Each end of a robot's wrist shaft runs in a greased taper roller bearing. This part closes the housing outside it.

Requirements, with z = 0 on the housing's outer face and z positive outward:
- The bore is 67.96 mm across at mid-tolerance and open to the face, which is about 102 mm across.
- The shaft's end turns at z = −30. A 58 mm lock nut lies below it.
- Keep grease in and carton dust out.
- Stay put under vibration and knocks; no working load acts on it.
- Nothing may touch the shaft or nut.
- 800 are needed a year.

With no load to carry, the cap only has to seal and stay in. A press fit does both without screws or threads in the housing. It is turned from aluminium bar, which suits 800 a year with no tooling.

The spigot is 68.05 mm across, 0.09 mm over the bore. If the iron doesn't give, its hoop stress is about 69,000 × 0.09 / 68 = 91 MPa, well below yield. Boring it to 60 mm leaves a 4 mm wall that can give a little as it goes in, and a 1 mm chamfer starts it straight.

The spigot is 16 mm long, so it ends 14 mm short of the shaft. An 86 mm flange lands on the housing's face and sets the depth. The closed end is 6 mm thick, enough for knocks.

CAD program (CadQuery, mm):

```python
"""Wrist cap."""

import cadquery as cq

LEAD_IN = 1
WRIST_BEARING = (40, 68, 19)
PRESS = 0.05

seat = (WRIST_BEARING[1] + PRESS) / 2
rim = 86 / 2
bore = 60 / 2

# (r, z) of the half section, turned about z
points = [
    (0, 6),
    (bore, 6),
    (bore, -16 + LEAD_IN),
    (bore + LEAD_IN, -16),
    (seat - LEAD_IN, -16),
    (seat, -16 + LEAD_IN),
    (seat, 0),
    (rim - LEAD_IN, 0),
    (rim, LEAD_IN),
    (rim, 12 - LEAD_IN),
    (rim - LEAD_IN, 12),
    (0, 12),
]

result = cq.Workplane("XZ").polyline(points).close().revolve(360, (0, 0, 0), (0, 1, 0))
```
